- Carries the outer tooth ring of a two-piece track sprocket and forms its visible face.
- Datum: the floor of the inner half on which this piece stands, measured outward.
- Inner half: ABS, with a collar 4 mm high, 13.35 mm inside at its floor and opening by 1 degree a side, with two opposite notches 1.7 mm wide. Each notch is in line with a tooth of the inner ring, and the outer teeth must line up with the inner ones.
- A 6.5 mm metal pilot comes through, ending at +2 mm. An M4 cap screw with a 9 mm washer seats there and is tightened from outside.
- Track: 8 mm pitch, 20 teeth. Round lugs of 3.5 mm lie between +16.8 and +21.2 mm, the track's edge.
- Guide horns pass between +10 and +12 mm and reach in to 18.8 mm radius.
- At stall the track pulls 15.6 N.
- Number needed: 6,000 a year, for classrooms.

The teeth sit about 20 mm out from the joint, while the screw must be reached down the middle. So the piece is a toothed wheel on a long tube, moulded in ABS, which can be cemented into the collar.

The tooth ring is 2.6 mm thick and 55.6 mm over its tips. It stands 0.2 mm inside the track's edge. Seats of 1.85 mm radius take the 1.75 mm lugs.

The bore is 10.6 mm at the face, so the 9 mm washer passes. The tube wall is 1.6 mm, and a 2 mm floor ends level with the pilot, which carries the screw's clamp. Two keys run down the tube, 1.6 mm wide at the foot, and clock the piece in the notches.

Ten dished spokes join hub and rim. They narrow outward and flare into the rim. Rim and spokes end well outside the guide horns' path. A groove with twenty domed heads and a pip on the hub complete the face.

CAD program (build123d, mm):

```python
"""Outer sprocket. Z = 0 is the outer face of its tooth ring, and Z points outward; the floor on which it stands is at Z = -21."""

from math import cos, hypot, radians, sin, tan
from build123d import *

LEAD_IN = 0.3
DRAFT = 1
WALL = 1.6
ROOT_R = 0.6
FIT = 0.1
SHUT_OFF, CORE_DRAFT = 3, 0.5  # draft where steel shuts on steel, and on core pins
SLIP = 0.2
WIDTH = 175
PITCH = 8
TEETH = 20
TOOTH_ANGLE = 360 / TEETH
PITCH_R = PITCH / 2 / sin(radians(TOOTH_ANGLE / 2))
EDGE_X = WIDTH / 2  # outer edge of a track
FRAME_W = 86
LEG_OUT = FRAME_W / 2
HUB_GAP = 1.3
HEX_END = 20
PILOT_D, FLOOR_T = 6.5, 2  # a pilot passes the floors of both sprocket halves and takes the hub screw's clamp
COUPLING_X = LEG_OUT + HUB_GAP
HEX_END_X = COUPLING_X + HEX_END
RING_T, RING_X = 2.6, EDGE_X - 0.2
TIP_R, SEAT_R, FLANK, TIP_ROUND = 27.8, 1.85, 28, 0.6
RIM_R, RIM_L = 18.3, 4.5
GROOVE_IN, GROOVE_OUT, GROOVE_DEPTH, RING_BOLT_D, RING_BOLT_ROUND = 19.8, 22.8, 0.5, 1.4, 0.5
SPOKES, SPOKE_ROOT, SPOKE_T, SPOKE_BULGE, SPOKE_SUNK, SPOKE_BLEND = 10, 2.2, 1.3, 1, 0.4, 0.8
HUB_R, HUB_SUNK, HUB_L, HUB_BORE, HUB_STEP_R, HUB_STEP = 10.5, 3.7, 5, 10.6, 7.7, 0.4
PIP_D, PIP_H, PIP_SPOKE = 1.4, 1, 2
KEY_W = 1.6
JOINT_X = HEX_END_X + FLOOR_T  # where the halves meet
TUBE_R, PILOT_HOLE = HUB_BORE / 2 + WALL, PILOT_D + SLIP
UP = (Align.CENTER, Align.CENTER, Align.MIN)
DOWN = (Align.CENTER, Align.CENTER, Align.MAX)
SLOPE, CORE_SLOPE, SHUT_SLOPE = (tan(radians(angle)) for angle in (DRAFT, CORE_DRAFT, SHUT_OFF))


def half_section(*corners):
    """A section for revolving, from (radius, z) corners; a third number rounds the corner."""
    with BuildSketch(Plane.XZ) as section:
        with BuildLine():
            Polyline(*[corner[:2] for corner in corners], close=True)
        make_face()
        for r, z, rounding in (corner for corner in corners if len(corner) == 3):
            fillet(section.vertices().sort_by_distance((r, z, 0))[0], rounding)
    return section.sketch


def tooth_ring(tip_r):
    """Outline with a tooth on the X axis, and seats for the links' barrels."""
    flank = radians(FLANK)
    with BuildSketch() as gap:
        with BuildLine():
            foot = Vector(PITCH_R - SEAT_R * sin(flank), SEAT_R * cos(flank))
            head = foot + Vector(cos(flank), sin(flank)) * PITCH / 2
            ThreePointArc(foot, (PITCH_R - SEAT_R, 0), (foot.X, -foot.Y))
            Polyline(foot, head, (head.X, -head.Y), (foot.X, -foot.Y))
        make_face()
    with BuildSketch() as ring:
        Circle(tip_r)
        with PolarLocations(0, TEETH, TOOTH_ANGLE / 2):
            add(gap.sketch, mode=Mode.SUBTRACT)
        fillet([v for v in ring.vertices() if hypot(v.X, v.Y) > tip_r - FIT and abs(v.Y) > FIT], TIP_ROUND)
    return ring.sketch


def spoke_outline():
    """Seen along the axle, at the back of the hub."""
    root, neck = Vector(HUB_R - WALL, -SPOKE_ROOT / 2 - FIT), Vector(RIM_R - SPOKE_BLEND, -SPOKE_T / 2 - FIT)
    flare = neck + Vector(SPOKE_BLEND + FIT, -SPOKE_BLEND)
    end = flare + Vector(WALL, 0)
    with BuildSketch() as spoke:
        with BuildLine():
            Polyline((root.X, 0), root, neck)
            TangentArc(neck, flare, tangent=neck - root)
            Polyline(flare, end, (end.X, 0), (root.X, 0))
        make_face()
        mirror(about=Plane.XZ)
    return spoke.sketch


TUBE_FOOT_R = TUBE_R - SLOPE * (RING_X - HUB_SUNK - WALL - JOINT_X)

foot, face, back, bore = JOINT_X - RING_X, -HUB_SUNK, -HUB_SUNK - HUB_L, HUB_BORE / 2
with BuildPart() as wheel:
    extrude(tooth_ring(TIP_R), amount=-RING_T)
    Cylinder(RIM_R + WALL / 2, RING_T, align=DOWN, mode=Mode.SUBTRACT)
    revolve(half_section((RIM_R, 0), (RIM_R + WALL, 0), (RIM_R + WALL, -RING_T), (RIM_R + WALL - SLOPE * RIM_L, -RIM_L),
                         (RIM_R - SLOPE * RIM_L, -RIM_L)), Axis.Z)
    # Groove in the face, with a domed bolt head under each tooth
    with BuildSketch():
        Circle(GROOVE_OUT)
        Circle(GROOVE_IN, mode=Mode.SUBTRACT)
    extrude(amount=-GROOVE_DEPTH, mode=Mode.SUBTRACT)
    with BuildPart(mode=Mode.PRIVATE) as head:
        revolve(half_section((0, -GROOVE_DEPTH), (RING_BOLT_D / 2, -GROOVE_DEPTH), (RING_BOLT_D / 2 - FIT, 0, RING_BOLT_ROUND), (0, 0)), Axis.Z)
    with PolarLocations((GROOVE_IN + GROOVE_OUT) / 2, TEETH):
        add(head.part)
    # Hub, cored from the back, and the tube for the centre screw
    revolve(half_section(
        (PILOT_HOLE / 2 + LEAD_IN, foot), (TUBE_FOOT_R - LEAD_IN, foot), (TUBE_FOOT_R, foot + LEAD_IN), (TUBE_R, face - WALL, ROOT_R),
        (HUB_R - WALL, face - WALL, ROOT_R), (HUB_R - WALL + SLOPE * HUB_L, back), (HUB_R + SLOPE * HUB_L, back), (HUB_R, face),
        (HUB_STEP_R, face), (HUB_STEP_R, face - HUB_STEP), (bore, face - HUB_STEP),
        (bore - SLOPE * (face - foot), foot + FLOOR_T, LEAD_IN), (PILOT_HOLE / 2, foot + FLOOR_T), (PILOT_HOLE / 2, foot + LEAD_IN)), Axis.Z)
    # Dished spokes, which narrow from the hub and blend into the rim
    with BuildPart(mode=Mode.PRIVATE) as spoke:
        inner, outer = (HUB_R - SPOKE_SUNK, face - SPOKE_SUNK), (RIM_R + SPOKE_SUNK, -SPOKE_SUNK)
        with BuildSketch(Plane.XZ):
            with BuildLine():
                SagittaArc(inner, outer, SPOKE_BULGE)
                Polyline(outer, (outer[0], -RIM_L), (RIM_R - SPOKE_SUNK, -RIM_L), (HUB_R + SPOKE_SUNK, back), (inner[0], back), inner)
            make_face()
        extrude(amount=SPOKE_ROOT, both=True)
        extrude(Pos(0, 0, back) * spoke_outline(), amount=-back, taper=DRAFT, mode=Mode.INTERSECT)
    with PolarLocations(0, SPOKES):
        add(spoke.part)
    # A pip on the hub marks one spoke
    with Locations(Rot(0, 0, PIP_SPOKE * 360 / SPOKES) * Pos(HUB_R - PIP_D / 2 - FIT, 0, face)):
        Cone(PIP_D / 2, PIP_D / 2 - FIT, PIP_H, align=UP)
    # Two keys clock it to the inner half
    key_l = face - WALL - foot
    with BuildSketch(Plane.XY.offset(face - WALL)), PolarLocations((bore + HUB_R) / 2, 2):
        Rectangle(HUB_R - bore - WALL, KEY_W + SLOPE * key_l)
    extrude(amount=-key_l, taper=DRAFT / 2)

result = wheel.part
```
